The rear cover of a servo motor protects the encoder to IP54 and carries a small cap where the encoder's lead leaves on top. Measured from the metal end plate, the electronics are 44 mm across and reach 16.1 mm, a 47 mm centring ring stands 3.4 mm high, a 1 mm gasket is to be squeezed to 0.8 mm, and M2.5 x 8 screws enter the 5 mm plate at radius 29.3 mm (58° and every 90°, seen from behind); other screw heads lie under the gasket at radius 30.2 mm (29.5° and every 90°). The cap needs a level seat 24 mm wide, two 2.2 mm tapping screws 7.1 mm from the plate and 8.4 mm either side of the middle, reaching 6.4 mm deep, and a way in for a plug 10 x 3.7 mm in section. All must stay within the motor's 60 mm square and leave 9 mm free round the mounting screws at radius 35 mm (45° and every 90°); 20,000 a year.

Bosses, ribs and a sealing rim in one piece at this volume call for moulding. PBT-GF30 V0 is stiff enough to press a gasket and takes tapping screws.

- The cover is 58.8 mm square and ends 19.5 mm from the plate. With a 2 mm roof, 1.4 mm stays free over the electronics.
- Four feet stand on the plate and fix the gasket's gap at 0.8 mm.
- The screws sit deep in wells, 3.6 mm from the plate. The 8 mm screws then engage 4.4 mm of it.
- Four ribs centre the cover on the ring with 0.15 mm of play, and four tubes press the gasket round the hidden screw heads.
- The corners are cut back for the mounting screws.
- The sides have 1.5° of draft, but the cap's pad is level. A slide forms it, with the 11 x 5.2 mm window and two 1.8 mm pilot holes. These are blind and 6.9 mm deep, so they open no leak.
- The ribs round the pilot holes are 7.8 mm wide, and run out into the tube and the boss beside them. Ribs 4.4 mm wide, centred on their holes, would leave gaps. Seen from behind, the left one would stand 0.44 mm from the tube, and only 0.16 mm at the roof. The right one would stand 0.99 mm from the boss of the cover screw, and 0.71 mm at the roof. The mould's steel would have to fill these gaps 13 mm deep, and would break. So both ribs are 3.4 mm wider on their outer side, which closes each gap as far as the side wall. With only 2 mm, the right one would leave a chink of 0.2 mm beside the centring rib. The joined places are about 7 mm thick, and set the cooling time.

CAD program (FreeCAD, mm):

```python
"""Encoder cover."""

import math
import FreeCAD as App
import Part
from FreeCAD import Vector

BODY_L = 98.5
MOULD_DRAFT = 1.5
RIB_DRAFT = 0.6
M25_CLEAR = 2.9
FLANGE_T = 6.5
HOUSING_L = 67.5
SHIELD_AT, SHIELD_T = FLANGE_T + HOUSING_L, 5
SHIELD_SCREW_R = 30.2
SHIELD_SCREW_ANGLE = 29.5
COUNTERBORE_D = 4.8
NEST_OD = 47
GASKET_GAP = 0.8
COVER_AT = SHIELD_AT + SHIELD_T
COVER_W, COVER_L, COVER_WALL, COVER_EDGE_R = 58.8, BODY_L - COVER_AT, 2, 0.8
COVER_RELIEF, COVER_RELIEF_R, COVER_BUMP_R, COVER_LEDGE_R = (19.9, 17.8), 6, 3.4, 1.5
COVER_SCREW_R = 29.3
COVER_SCREW_ANGLE = 58
COVER_SCREW_SEAT = 3.6
COVER_BOSS_D, COVER_FOOT_D, GUARD_D, GUARD_HOLE = 7.8, 4.6, 7.6, 3.2
COVER_WINDOW_Z, COVER_WINDOW = 14.5, (11, 5.2)  # the plug is fed through it before the cover goes on
CAP_RIB_X, CAP_RIB_W, CAP_RIB_H, CAP_RIB_FROM, CAP_RIB_FLOOR = 10.1, 7.8, 7.7, 4.2, 0.8  # ribs with blind holes for the encoder cap's screws; they run out into the tube and boss beside them
OUTLET_AT = 90.3
OUTLET_W = 24
OUTLET_SCREW = (4.2, 8.4)
TAPPING_PILOT = 1.8


def polar(radius, angle):
    return radius * math.cos(math.radians(angle)), radius * math.sin(math.radians(angle))


def turned(point, angle):
    c, s = polar(1, angle)
    return point[0] * c - point[1] * s, point[0] * s + point[1] * c


def circle_of(radius, count, start=0):
    return [polar(radius, start + 360 * k / count) for k in range(count)]


def repeated(corners, count):
    return [(*turned(c, 360 * k / count), c[2]) for k in range(count) for c in corners]


def slope(angle):
    return math.tan(math.radians(angle))


def outline(corners, z=0):
    """A closed wire at height z from corners (x, y) or (x, y, radius), in order."""
    points = [Vector(c[0], c[1], z) for c in corners]
    ends = []
    for k, corner in enumerate(corners):
        radius, p = corner[2] if len(corner) > 2 else 0, points[k]
        if not radius:
            ends.append((p,))
            continue
        a, b = (points[k - 1] - p).normalize(), (points[(k + 1) % len(points)] - p).normalize()
        half = math.acos(a.dot(b)) / 2
        run = radius / math.tan(half)
        ends.append((p + a * run, p + (a + b).normalize() * (radius / math.sin(half) - radius), p + b * run))
    edges = []
    for k, end in enumerate(ends):
        edges.append(Part.LineSegment(ends[k - 1][-1], end[0]).toShape())
        if len(end) == 3:
            edges.append(Part.Arc(*end).toShape())
    return Part.Wire(edges)


def box_corners(x0, x1, y0, y1, radius=0):
    return [(x0, y0, radius), (x1, y0, radius), (x1, y1, radius), (x0, y1, radius)]


def cover_corners(inset=0):
    side, x, y = COVER_W / 2 - inset, COVER_RELIEF[0] - inset, COVER_RELIEF[1] - inset
    return repeated([(side, y, max(COVER_LEDGE_R - inset, 0.5)), (x, y, COVER_RELIEF_R + inset), (x, side, COVER_BUMP_R - inset)], 4)


SHIELD_SCREWS = circle_of(SHIELD_SCREW_R, 4, SHIELD_SCREW_ANGLE)
COVER_SCREWS = circle_of(COVER_SCREW_R, 4, COVER_SCREW_ANGLE)
OUTLET_SCREWS = [(OUTLET_SCREW[0], side * OUTLET_SCREW[1]) for side in (1, -1)]


def cover_skin():
    """The encoder cover's outer body, with the level pad that carries the encoder cap."""
    skin = Part.makeLoft([outline(cover_corners((z - GASKET_GAP) * slope(MOULD_DRAFT)), z) for z in (GASKET_GAP, COVER_L)], True, True)
    skin = skin.makeFillet(COVER_EDGE_R, [e for e in skin.Edges if e.CenterOfMass.z > COVER_L - 0.01])
    pad = []
    for z in (GASKET_GAP, COVER_L):
        x = OUTLET_W / 2 + (COVER_L - z) * slope(MOULD_DRAFT)
        pad.append(outline(box_corners(-x, x, COVER_W / 2 - COVER_WALL, COVER_W / 2), z))
    return skin.fuse(Part.makeLoft(pad, True, True)).removeSplitter()


def cover_room():
    """The room inside the encoder cover, less its bosses and ribs."""
    roof, draft = COVER_L - COVER_WALL, slope(MOULD_DRAFT)
    tall = roof - GASKET_GAP
    room = Part.makeLoft([outline(cover_corners(COVER_WALL + (z - GASKET_GAP) * draft), z) for z in (GASKET_GAP, roof)], True, True)
    for places, d in ((COVER_SCREWS, COVER_BOSS_D), (SHIELD_SCREWS, GUARD_D)):
        room = room.cut([Part.makeCone(d / 2, d / 2 + tall * slope(RIB_DRAFT), tall, Vector(x, y, GASKET_GAP)) for x, y in places])

    rib = []
    for z in (GASKET_GAP, roof):
        grow = (z - GASKET_GAP) * slope(RIB_DRAFT)
        rib.append(outline(box_corners(NEST_OD / 2 + 0.15 - grow, COVER_SCREW_R, -0.6 - grow, 0.6 + grow), z))
    rib = Part.makeLoft(rib, True, True)
    # centring ribs
    room = room.cut([rib.rotated(Vector(0, 0, 0), Vector(0, 0, 1), COVER_SCREW_ANGLE + 90 * k) for k in range(4)])

    rib = []
    for z in (CAP_RIB_FROM, roof):
        grow = (z - CAP_RIB_FROM) * slope(RIB_DRAFT)
        rib.append(outline(box_corners(-CAP_RIB_W / 2 - grow, CAP_RIB_W / 2 + grow, COVER_W / 2 - CAP_RIB_H - grow, COVER_W / 2, 1), z))
    rib = Part.makeLoft(rib, True, True)
    room = room.cut([rib.translated(Vector(x, 0, 0)) for x in (-CAP_RIB_X, CAP_RIB_X)])

    return room.fuse([Part.makeCone(GUARD_HOLE / 2, GUARD_HOLE / 2 - tall * slope(RIB_DRAFT), tall, Vector(x, y, GASKET_GAP)) for x, y in SHIELD_SCREWS])


def cover_top_holes():
    """The window for the encoder's plug and the pilots for the cap's screws."""
    w, h = COVER_WINDOW
    window = Part.Face(outline(box_corners(-w / 2, w / 2, -h / 2, h / 2, 1))).extrude(Vector(0, 0, COVER_WALL + 0.8))
    window.Placement = App.Placement(Vector(0, COVER_W / 2, COVER_WINDOW_Z), App.Rotation(Vector(1, 0, 0), 90))
    pilots = [Part.makeCylinder(TAPPING_PILOT / 2, CAP_RIB_H - CAP_RIB_FLOOR, Vector(y, COVER_W / 2, OUTLET_AT - x - COVER_AT), Vector(0, -1, 0)) for x, y in OUTLET_SCREWS]
    return [window] + pilots


well = COVER_L - COVER_SCREW_SEAT
cover = cover_skin().cut(cover_room())
cover = cover.fuse([Part.makeCylinder(COVER_FOOT_D / 2, GASKET_GAP, Vector(x, y, 0)) for x, y in COVER_SCREWS])
cover = cover.cut([Part.makeCylinder(M25_CLEAR / 2, COVER_L, Vector(x, y, 0)) for x, y in COVER_SCREWS])
cover = cover.cut([Part.makeCone(COUNTERBORE_D / 2, COUNTERBORE_D / 2 + well * slope(RIB_DRAFT), well, Vector(x, y, COVER_SCREW_SEAT)) for x, y in COVER_SCREWS])
cover = cover.cut(cover_top_holes())

result = cover.removeSplitter()
Part.show(result)
```
